Driven wheel unit of an automatic truck: a toothed part turns the unit about its upright axis, 90° each way.

- Pinion: module 4, 18 teeth, 20° pressure angle, 30 mm wide, axis 216 mm from the steering axis.
- Below: gearbox flange 266 mm in diameter, with a 210 mm spigot that passes up through this part.
- Above: the turning ring of a slewing bearing, bore 210 mm. Its fixed ring, 340 mm outside, starts 4 mm higher.
- Eight M10 screws on a 240 mm circle clamp all three together.
- Height between flange and bearing: 25 mm.
- Steering torque: 570 N m peak, 60°/s.
- Room: 420 mm diameter. Open to floor dust.
- Annual need: 60.

A centre distance of 216 mm and an 18-tooth pinion of module 4 call for 90 teeth: 4 x (18 + 90)/2 = 216. The pitch diameter is 360 mm and the tip diameter 368 mm, inside the room given.

At 570 N m the teeth carry 570/0.18 = 3.2 kN. Over a 25 mm face that is a light load, about 70 MPa at the root. 42CrMo4 is chosen because the teeth run in dust and wear.

Only half the teeth work over the 180° range. I still make a full ring, because it can be hobbed in one pass and later turned by 180° to bring fresh teeth to the pinion.

The blank is laser-cut from 30 mm plate and milled flat on both faces to 25 mm, because the slewing bearing needs a flat seat. It is then drilled, and milled true inside and outside before hobbing, so that the teeth run true to the 210 mm bore. A 0.5 mm chamfer at the bottom of the bore leads the gearbox spigot in. Each tooth is cut 0.2 mm thin for backlash.

The model, in build123d:

```python
"""Steering gear."""

from math import acos, cos, pi, radians, sin, tan
from build123d import *

CLEAR = {3: 3.4, 4: 4.5, 5: 5.5, 6: 6.6, 8: 9, 10: 11, 12: 13.5, 16: 17.5, 22: 22.5}  # 22.5: IEC 60947-5-1
MODULE = 4
GEAR_TEETH = 90
BACKLASH = 0.2
RING_ID = 210
INNER_CIRCLE = 240
RING_BOLTS = 8
GEAR_T = 25
SIDES = (-1, 1)
Z = Vector(0, 0, 1)
CUT = Mode.SUBTRACT


def gear_outline(teeth):
    """Involute teeth of 20 degrees, one of them on +x."""
    pitch, pressure = MODULE * teeth / 2, radians(20)
    base, root, tip = pitch * cos(pressure), pitch - 1.25 * MODULE, pitch + MODULE
    blend = 8 * MODULE / teeth  # height of a small fillet at the root, 0.36 here; the hob leaves a larger one
    foot = root + blend
    start = max(base, foot)
    radii = [start + (tip - start) * (k / 5) ** 1.5 for k in range(6)]

    def spot(r, tooth, side):
        roll = acos(min(base / r, 1))
        half = (pi * MODULE / 2 - BACKLASH) / (2 * pitch) + tan(pressure) - pressure - tan(roll) + roll + (r == root) * blend / root
        angle = 2 * pi * tooth / teeth + side * half
        return Vector(r * cos(angle), r * sin(angle))

    edges = []
    for k in range(teeth):
        for side in SIDES:
            edges.append(Edge.make_spline([spot(r, k, side) for r in radii]))
            edges.append(Edge.make_tangent_arc(spot(root, k, side), spot(root, k, side).cross(Z) * side, spot(foot, k, side)))
            if start > foot:
                edges.append(Edge.make_line(spot(foot, k, side), spot(start, k, side)))
        for r, a, b in ((tip, spot(tip, k, -1), spot(tip, k, 1)), (root, spot(root, k, 1), spot(root, k + 1, -1))):
            edges.append(Edge.make_three_point_arc(a, (a + b).normalized() * r, b))
    face = Face(Wire(edges))
    return face if face.normal_at().Z > 0 else -face


def circle_of(d, count, centre=(0, 0), first=0.5):
    """Places on a bolt circle; the first lies so many pitches from +x."""
    angles = [2 * pi * (k + first) / count for k in range(count)]
    return [(centre[0] + d / 2 * cos(a), centre[1] + d / 2 * sin(a)) for a in angles]


def turret_screws():
    """The first lies on -y."""
    return circle_of(INNER_CIRCLE, RING_BOLTS, first=-RING_BOLTS / 4)


def at_z(z, places):
    return [(x, y, z) for x, y in places]


def boss(d, length, places, way=Z, mode=Mode.ADD):
    """Cylinders in the open part, from each place along way."""
    with Locations(*[Plane(p, z_dir=way) for p in places]):
        Cylinder(d / 2, length, align=(Align.CENTER, Align.CENTER, Align.MIN), mode=mode)


def bore(d, depth, places, way=Z):
    boss(d, depth, places, way, CUT)


with BuildPart() as p:
    extrude(gear_outline(GEAR_TEETH), GEAR_T)
    bore(RING_ID, GEAR_T, [(0, 0, 0)])
    chamfer(p.edges().group_by(Axis.Z)[0].sort_by(SortBy.LENGTH)[-1], 0.5)
    bore(CLEAR[10], GEAR_T, at_z(0, turret_screws()))

result = p.part
```
